- Holds two decks apart at the nose of a small multirotor, beside its camera.
- Datum: the post's axis, with z = 0 on the lower deck's upper face.
- Lower deck: 1.5 mm thick, with a 3.3 mm hole on the axis.
- Upper deck: underside at z = 36.5 mm, 2 mm thick, with the same hole.
- An upright camera plate stands to one side, its face 4.5 mm from the axis.
- Load: 20 N along the axis, either way, besides the clamping of the decks.
- Outdoor use, -20 to +40 °C.
- 2,000 a year.

Two decks, 36.5 mm apart, need a spacer that can be fastened from outside at both ends. I turn it from 6061-T6 bar and anodise it.

The ends are 5.5 mm in diameter, which leaves 1.75 mm to the camera plate. Each is tapped M3 for 7.5 mm, with the drill going to 10 mm. An M3 x 8 screw enters 6.5 mm through the lower deck and 6 mm through the upper one, so neither runs out of thread.

Between 5 mm lands the post narrows in a shallow arc to 4 mm at mid-length. The holes stop well short of that, so the waist is solid: 20 N over 12.6 mm² is 1.6 MPa. Beside the thread's inner end about 1 mm of wall remains.

Chamfers of 0.3 mm keep burrs off the faces that set the deck spacing.

The model, in CadQuery:

```python
"""Nose post."""

import cadquery as cq

M3 = 3
LEAD_IN = 0.3
SHAFT_TOP = 46
ARM_T = 10
SHEET_T = 1.5
MID = SHAFT_TOP + SHEET_T + ARM_T / 2
FLOOR, ARM_TOP = MID - ARM_T / 2, MID + ARM_T / 2
DECK = ARM_TOP + SHEET_T
POST_H = 25
POST_THREAD = 7.5
POST_DRILL = 10
ROOF = DECK + POST_H
NOSE_POST_H, NOSE_POST_D, NOSE_POST_WAIST, NOSE_POST_LAND = ROOF - FLOOR, 5.5, 4, 5


def tapped_hole(thread, drilled):
    """A blind M3 hole from z = 0 upward, with its tap drill."""
    return (
        cq.Workplane("XZ")
        .polyline([(0, 0), (M3 / 2, 0), (M3 / 2, thread), (1.25, thread), (1.25, drilled - 0.75), (0, drilled)])
        .close()
        .revolve(360, (0, 0), (0, 1))
    )


r, h = NOSE_POST_D / 2, NOSE_POST_H
hole = tapped_hole(POST_THREAD, POST_DRILL)
post = (
    cq.Workplane("XZ")
    .moveTo(r, NOSE_POST_LAND)
    .lineTo(r, LEAD_IN)
    .lineTo(r - LEAD_IN, 0)
    .lineTo(0, 0)
    .lineTo(0, h)
    .lineTo(r - LEAD_IN, h)
    .lineTo(r, h - LEAD_IN)
    .lineTo(r, h - NOSE_POST_LAND)
    .threePointArc((NOSE_POST_WAIST / 2, h / 2), (r, NOSE_POST_LAND))
    .close()
    .revolve(360, (0, 0), (0, 1))
    .cut(hole)
    .cut(hole.mirror("XY", (0, 0, h / 2)))
)

result = post
```
